Each side of a drone's pod ends in a flat face where the wing plugs on. Design the plate that closes this end, holds the tubes and stiffens the skin.

Datum: y aft from the nose, z up from the chord line. The pod's outside runs from y = 162 to 585. Its top and bottom lie at z = +28/-14 for y = 236, +28/-16 for 313, +19/-15 for 390 and +8/-12 for 472. The skin is 1.2 mm ASA sheet, bonded to the plate's edge, and paste fills the pod's trailing edge. You may cut the upper sheet away within 12 mm of the end.

Passing through:
- a 22 mm sleeve at y = 390, z = 5.5
- a 12 mm sleeve at y = 472, z = -1.5
- a tongue 26 wide and 3 thick at y = 236, z = 12
- a connector 22 x 8 at y = 430, z = 1

At a hard landing the large sleeve pushes upward with up to 400 N. Four hundred a year.

The tight spot is above the large sleeve. With its glue gap the hole reaches z = 16.6, and the pod's outside there is at about 18.6. A plate that stays under the skin would keep only some 0.7 mm of wood, just where 400 N pushes up.

So I let the plate rise through the sheet. Over the sleeve it has a hump that ends flush with the pod's outside, 32 mm long at the top and 41 where it leaves the plate's edge. It's bonded into a notch 48 mm long in the upper skin, and thickened epoxy must fill the 4 to 8 mm left at each end. The hump leaves about 2 mm of wood over the hole, and the glued flanks share the load.

Elsewhere the edge follows the inside of the skin with a 0.1 mm glue line. The plate stops at y = 569, where less than 4 mm is left between the skins, and the paste closes the last 16 mm. The sleeves and connector get the same gap, while the tongue has a little more, since it slides at every rigging.

It's flat, with one curved outline and four openings, so I laser-cut it from 3 mm birch plywood. Varnish seals it, except where glue goes.

The model, in build123d:

```python
"""Root rib.

The finished plate lies flat: its x is the brief's y (aft), its y is the brief's z (up), and z = 0 is the middle of its thickness.
In the functions for the pod's surface, x runs along the span, y aft and z up.
"""

import math
from bisect import bisect
from functools import cache
from build123d import *

UP, DOWN = 1, -1
BOND = 0.1  # glue line
PLY = 3
ROOT_X = 190
ROOT_FRONT, ROOT_REAR = 162, 585
UPPER_WEIGHTS = (0.18, 0.23, 0.06, 0)  # fullness of the upper face from nose to tail
LOWER_WEIGHTS = (0.12, 0.05, 0.13, 0.09)
MAIN_Y = 390
MAIN_Z = 5.5
MAIN_D = 20
REAR_Y = 472
REAR_Z = -1.5
REAR_D = 10
SLEEVE_OVER = 2
TONGUE_Y = 236
TONGUE_Z = 12
TONGUE_W = 26
PLUG_Y = 430
PLUG_Z = 1
PLUG_W = 22
PLUG_H = 8
SKIN = 1.2
SEAM = 0.18
POD_EDGE = 5
NOSE_BLEND = 120
POD_PLAN = [(0, 0, 672), (25, 4, 662), (50, 17, 641), (75, 40, 624), (100, 72, 612), (125, 107, 602), (150, 136, 594), (170, 151, 589), (ROOT_X, ROOT_FRONT, ROOT_REAR)]
HULL = [(0, 52, 130, 20, 112), (120, 68, 130, 30, 110), (260, 84, 128, 30, 102), (400, 88, 118, 25, 84), (520, 68, 86, 20, 58), (600, 50, 56, 18, 39), (680, 38, 34, 18, 25)]
ROUNDNESS = {UP: 0.35, DOWN: 0.55}
HUMP_TOP = 32
HUMP_FOOT = 48


def spread(first, last, count):
    return [first + (last - first) * k / (count - 1) for k in range(count)]


def fair(rows):
    """The batten curve through a table: it gives the other columns at any value of the first."""
    keys, *columns = zip(*rows)
    steps = [b - a for a, b in zip(keys, keys[1:])]
    bends = [[0.0] * len(keys) for _ in columns]
    for values, bend in list(zip(columns, bends)) * 40:
        for i, (g, h) in enumerate(zip(steps, steps[1:]), 1):
            kink = (values[i + 1] - values[i]) / h - (values[i] - values[i - 1]) / g
            bend[i] = (6 * kink - g * bend[i - 1] - h * bend[i + 1]) / (2 * (g + h))

    @cache
    def at(key):
        i = min(max(bisect(keys, key) - 1, 0), len(steps) - 1)
        b = (key - keys[i]) / steps[i]
        a = 1 - b
        return [a * v[i] + b * v[i + 1] + ((a**3 - a) * m[i] + (b**3 - b) * m[i + 1]) * steps[i] ** 2 / 6 for v, m in zip(columns, bends)]

    return at


def aerofoil(share, side):
    """Height of one face over the chord line, in chords."""
    weights = UPPER_WEIGHTS if side == UP else LOWER_WEIGHTS
    return math.sqrt(share) * (1 - share) * sum(w * math.comb(3, i) * share**i * (1 - share) ** (3 - i) for i, w in enumerate(weights))


pod_plan = fair([(-x, *edges) for x, *edges in POD_PLAN[:0:-1]] + POD_PLAN)
hull = fair(HULL)


def pod_point(x, turn, side):
    """The pod's outside; turn runs from 0 at the front edge to pi at the rear edge."""
    front, rear = pod_plan(x)
    share = (1 - math.cos(turn)) / 2
    ahead, behind = share * (rear - front), (1 - share) * (rear - front)
    rise, width = hull(front + ahead)[:2] if side == UP else hull(front + ahead)[2:]
    across = math.exp(-ROUNDNESS[side] * (x / width) ** 2 - (1 - ROUNDNESS[side]) * (x / width) ** 4) * (1 - (x / ROOT_X) ** 6)
    height = (ROOT_REAR - ROOT_FRONT) * aerofoil(share, side) + share * POD_EDGE / 2 + rise * across * math.sqrt(math.tanh(ahead / NOSE_BLEND))
    return Vector(x, front + ahead, side * max(height * math.sqrt(math.tanh(4 * behind / POD_EDGE)), SEAM / 2))


@cache
def pod_normal(x, turn, side):
    across = pod_point(x + 0.1, turn, side) - pod_point(x - 0.1, turn, side)
    along = pod_point(x, turn + 0.001, side) - pod_point(x, turn - 0.001, side) if 0 < turn < math.pi else Vector(0, 0, side * math.cos(turn))
    return across.cross(along).normalized() * side


def skin_point(x, turn, side, depth):
    """The surface that lies depth under the pod's outside."""
    normal = pod_normal(x, turn, side)
    return pod_point(x, turn, side) - Vector(0, normal.Y, normal.Z) * (depth / (1 - normal.X**2))


def skin_line(x, side, depth):
    return [skin_point(x, math.pi * (k / 56), side, depth) for k in range(57)]


def turn_at(x, y):
    front, rear = pod_plan(x)
    return math.acos(1 - 2 * (y - front) / (rear - front))


def skin_z(x, y, side, depth):
    aim = y
    for _ in range(4):
        point = skin_point(x, turn_at(x, aim), side, depth)
        aim += y - point.Y
    return point.Z


def between(lower, upper):
    """A plate's outline: two lines of points, closed at both ends."""
    with BuildSketch() as outline:
        with BuildLine():
            for edge in (lower, upper):
                Spline(*edge) if len(edge) > 2 else Line(*edge)
            Line(lower[0], upper[0])
            Line(lower[-1], upper[-1])
        make_face()
    return outline.sketch


def sleeve_holes():
    with BuildSketch() as holes:
        for y, z, joiner in ((MAIN_Y, MAIN_Z, MAIN_D), (REAR_Y, REAR_Z, REAR_D)):
            with Locations((y, z)):
                Circle((joiner + SLEEVE_OVER) / 2 + BOND)
    return holes.sketch


def root_ports():
    """The openings for the sleeves, the tongue and the connector."""
    with BuildSketch() as ports:
        add(sleeve_holes())
        with Locations((TONGUE_Y, TONGUE_Z)):
            Rectangle(TONGUE_W + 0.4, PLY + 0.3)
        with Locations((PLUG_Y, PLUG_Z)):
            Rectangle(PLUG_W + 2 * BOND, PLUG_H + 2 * BOND)
    return ports.sketch


def at(places, z):
    return [Pos(x, y, z) for x, y in places]


def face(side):
    return [(p.Y, p.Z) for p in skin_line(ROOT_X, side, SKIN + BOND)[1:-7]]

def over_sleeve(length, depth):
    return [(y, skin_z(ROOT_X, y, UP, depth)) for y in spread(MAIN_Y - length / 2, MAIN_Y + length / 2, 5)]

with BuildPart() as rib:
    with BuildSketch():
        add(between(face(DOWN), face(UP)))
        add(between(over_sleeve(HUMP_FOOT, 2 * SKIN), over_sleeve(HUMP_TOP, 0)))  # hump
        add(root_ports(), mode=Mode.SUBTRACT)
    extrude(amount=PLY / 2, both=True)

result = rib.part
```
